Design the pad between a clamp screw and the underside of a kitchen worktop. It spreads 1000 N and stands still while the screw turns under it.

From the screw's shoulder, which is 6 mm across, a 4 mm spigot rises 2.4 mm. After assembly the spigot gets a head 6 mm across and 1.2 mm thick, which keeps the pad on. That head must never touch the worktop.

It gets wet with hot detergent. Yearly number: 4,000.

The screw's head ends 3.6 mm above the shoulder, so the pad is a shallow dish with its rim upward. At 6 mm high, it keeps the head 2.4 mm away from the worktop.

It is pressed from a laser-cut blank of 2 mm DC01, a steel that forms easily. The sloping wall carries the load from the small floor out to the rim, and 4 mm bend radii on the sheet's middle line suit the press. The rim is 25 mm across.

The hole is 4.3 mm for the 4 mm spigot, and the 2 mm floor leaves 0.4 mm of end float, so the pad turns and tilts a little to suit the worktop. The finish is nickel, as hot detergent strips zinc.

The model, in CadQuery:

```python
"""Clamp pad."""

import math

import cadquery as cq

PAD_D = 25
PAD_T = 2
PAD_H = 6
PAD_FLOOR = 9
PAD_LIP = 20
PAD_HOLE = 4.3
PAD_BEND = 4  # bend radius at mid-thickness

slope = math.atan2(PAD_H - PAD_T, (PAD_LIP - PAD_FLOOR) / 2)
setback = PAD_BEND * math.tan(slope / 2)

# bend centres
floor_x = PAD_FLOOR / 2 - setback
floor_z = PAD_T / 2 + PAD_BEND
lip_x = PAD_LIP / 2 + setback
lip_z = PAD_H - PAD_T / 2 - PAD_BEND

r_in = PAD_BEND - PAD_T / 2
r_out = PAD_BEND + PAD_T / 2


def floor_bend(r, angle):
    return (floor_x + r * math.sin(angle), floor_z - r * math.cos(angle))


def lip_bend(r, angle):
    return (lip_x - r * math.sin(angle), lip_z + r * math.cos(angle))


pad = (
    cq.Workplane("XZ")
    # underside, from the hole out to the rim
    .moveTo(PAD_HOLE / 2, 0)
    .lineTo(floor_x, 0)
    .threePointArc(floor_bend(r_out, slope / 2), floor_bend(r_out, slope))
    .lineTo(*lip_bend(r_in, slope))
    .threePointArc(lip_bend(r_in, slope / 2), lip_bend(r_in, 0))
    .lineTo(PAD_D / 2, PAD_H - PAD_T)
    # top side, back to the hole
    .lineTo(PAD_D / 2, PAD_H)
    .lineTo(lip_x, PAD_H)
    .threePointArc(lip_bend(r_out, slope / 2), lip_bend(r_out, slope))
    .lineTo(*floor_bend(r_in, slope))
    .threePointArc(floor_bend(r_in, slope / 2), floor_bend(r_in, 0))
    .lineTo(PAD_HOLE / 2, PAD_T)
    .close()
    .revolve(360, (0, 0, 0), (0, 1, 0))
)

result = pad
```
